A shuttle table carries a 620 × 460 mm fixture plate and up to 300 N of workpiece under a vertical tool that gauges depth from the part's face. From its middle, with y to the rear, it sits on spacers on four guide carriages at (±255, ±150), each with M8 holes 57 mm apart in x and 45 mm in y; a drive pushes it with up to 2.2 kN through M6 screws at (±104.5, 38 and 64). The fixture lies flat on top, with M8 screws at (±167, 35) and 5 mm pins at (±167, −60), an M8 sensor looks up at it from (−155, 90), and a cable bracket hangs by M4 screws at (−155, 165 and 195); 480 tables are made a year.

The table must be flat on both faces and light enough to shuttle quickly. I rout it from 12 mm ground 6061-T6 plate, so the faces need no milling, then anodise it. It measures 600 × 420 mm, inside the fixture's outline.

Four windows with 20 mm corners cut its weight from about 8.2 to 4.9 kg. They leave pads over the carriages and an 85 mm wide bridge, from y = 0 to 85, where the drive's screws pull.

M8 heads sit in 8.5 mm deep counterbores and M6 heads in 6.5 mm, so the fixture lies flat over them.

At the middle 160 mm of plate width is left. With 300 N there and carriages 510 mm apart, the stress is 38 N m / 3,840 mm³ = 10 MPa. The table alone would sag about 0.5 mm. The fixture plate reduces that, and depth is gauged from the part.

CAD program (build123d, mm):

```python
"""Table."""

from collections import namedtuple
from build123d import *

UP = (0, 0, 1)
DOWN = (0, 0, -1)
RIGHT = (1, 0, 0)
BACK = (0, 1, 0)
FRONT = (0, -1, 0)
CAP = "ISO4762"
BUTTON = "ISO7380"
SUNK = "ISO10642"
PITCH = {3: 0.5, 4: 0.7, 5: 0.8, 6: 1, 8: 1.25, 10: 1.5, 16: 2}
CLEARANCE = {3: 3.4, 4: 4.5, 5: 5.5, 6: 6.6, 8: 9}
COUNTERBORE = {3: 6.5, 4: 8.2, 5: 9.5, 6: 11, 8: 14.5}
DOWEL_PRESS = 4.98
PIN_COLLAR = 8
PIN_COLLAR_T = 1.5
Screws = namedtuple("Screws", "kind d length way points")
Pins = namedtuple("Pins", "way points")


def pm(half, middle=0):
    return middle - half, middle + half


def grid(xs, ys, zs):
    xs, ys, zs = ([v] if isinstance(v, (int, float)) else v for v in (xs, ys, zs))
    return [(x, y, z) for x in xs for y in ys for z in zs]


DECK = 760
SEAT_T = 3
DATUM = DECK + SEAT_T
NUT_FLANGE_T = 10
AXIS_H = 30
BED_T = 10
BED = -AXIS_H - BED_T
RETAINER_T = 4
BUFFER_T = 10
NUT_HOME = RETAINER_T + BUFFER_T + NUT_FLANGE_T
SENSOR_T = 6.5
SENSOR_GAP = 1.5
FLAG_X = SENSOR_T + SENSOR_GAP
OVERRUN = 5  # from where a limit sensor trips to the buffer
RAIL_X = 255
Y_STROKE = 650
Y_SHOULDER = 1055
SUPPORT_SEAT = 77
Guide = namedtuple("Guide", "width height pitch screw sink top block_w block_l steel_l along across thread")
GUIDE_25 = Guide(23, 22, 60, 6, 9, 36, 70, 84, 58, 45, 57, 8)
TROUGH = 106
TABLE, TABLE_T, TABLE_Y, RISER_T, BLOCKS_Y = (600, 420), 12, 310, 15, 150
TABLE_WINDOWS = [(0, -85, 280, 170), (0, 130, 260, 90), (-235, 0, 80, 190), (235, 0, 80, 190)]
TABLE_Z = DATUM + SUPPORT_SEAT + GUIDE_25.top + RISER_T
YOKE_TOP, YOKE_WING = TABLE_Z - DATUM + BED, (95, TROUGH + FLAG_X)
YOKE_SCREWS = Screws(CAP, 6, 16, FRONT, grid(pm(sum(YOKE_WING) / 2), YOKE_TOP + 5.5, (12, 38)))
BLOCK_SCREWS = Screws(CAP, 8, 30, DOWN, grid(pm(GUIDE_25.across / 2), pm(GUIDE_25.along / 2), 3.5))
TRAY_X = -155
CHAIN_BAR = 2
END_LINK_L = 60
FIXTURE_T = 10
FIXTURE_SCREWS = Screws(CAP, 8, 20, DOWN, grid(pm(167), 35, FIXTURE_T))
FIXTURE_DOWELS = Pins(DOWN, grid(pm(167), -60, 0))
PART_SENSOR_AT, PART_SENSOR = (TRAY_X, 90), (8, 20)  # M8 x 1, IEC 60947-5-2
END_LINK_SCREWS = Screws(BUTTON, 4, 8, DOWN, grid(pm(15), 0, CHAIN_BAR))


def frame(origin, x_dir, y_dir):
    return Plane(origin, x_dir, Vector(x_dir).cross(Vector(y_dir))).location


def facing(at, way):
    return Plane(at, z_dir=way).location


HERE = Location()
ALONG_Y = frame((0, 0, 0), RIGHT, UP)
Y_DRIVE = Pos(0, Y_SHOULDER, DATUM - BED) * ALONG_Y
ON_TABLE = Pos(0, TABLE_Y, TABLE_Z)
YOKE_ON_TABLE = ON_TABLE.inverse() * Y_DRIVE * Pos(0, 0, NUT_HOME + Y_STROKE - OVERRUN)
Y_END_LINK = frame((TRAY_X, (TABLE[1] - END_LINK_L) / 2, 0), BACK, RIGHT)
LOW = (Align.CENTER, Align.CENTER, Align.MIN)
ADD, CUT = Mode.ADD, Mode.SUBTRACT


def rods(d, points, way, length, mode=ADD, at=HERE):
    with Locations([at * facing(p, way) for p in points]):
        Cylinder(d / 2, length, align=LOW, mode=mode)


def holes(d, points, way, depth, at=HERE):
    rods(d, points, way, depth, CUT, at)


def clearance(screws, sink=0, at=HERE):
    """Clearance holes, counterbored over the heads or countersunk."""
    holes(CLEARANCE[screws.d], screws.points, screws.way, screws.length, at)
    if sink:
        holes(COUNTERBORE[screws.d], screws.points, -Vector(screws.way), sink, at)
    if screws.kind == SUNK:
        with Locations([at * facing(p, screws.way) for p in screws.points]):
            Cone(1.12 * screws.d, screws.d / 2, 0.62 * screws.d, align=LOW, mode=CUT)


def tapped(screws, through=0, at=HERE):
    """Tapped holes: two pitches past the screw's tip and drilled two more, or right through."""
    pitch = PITCH[screws.d]
    holes(screws.d, screws.points, screws.way, screws.length + 2 * pitch + through, at)
    if not through:
        holes(round(screws.d - pitch, 1), screws.points, screws.way, screws.length + 4 * pitch, at)


def pin_seats(pins, depth, at=HERE):
    holes(DOWEL_PRESS, pins.points, pins.way, depth, at)
    holes(PIN_COLLAR + 0.5, pins.points[1:], pins.way, PIN_COLLAR_T, at)


with BuildPart() as table:
    with BuildSketch():
        RectangleRounded(*TABLE, 3)
        for x, y, w, h in TABLE_WINDOWS:
            with Locations((x, y)):
                RectangleRounded(w, h, 20, mode=CUT)
    extrude(amount=TABLE_T)
    for place in grid(pm(RAIL_X), pm(BLOCKS_Y), 0):
        clearance(BLOCK_SCREWS, 10, Pos(place))
    clearance(YOKE_SCREWS, 10, YOKE_ON_TABLE)
    tapped(FIXTURE_SCREWS, 1, Pos(0, 0, TABLE_T))
    pin_seats(FIXTURE_DOWELS, TABLE_T, Pos(0, 0, TABLE_T))
    tapped(END_LINK_SCREWS, 8, Y_END_LINK)
    holes(PART_SENSOR[0], [(*PART_SENSOR_AT, 0)], UP, TABLE_T)

result = table.part
```
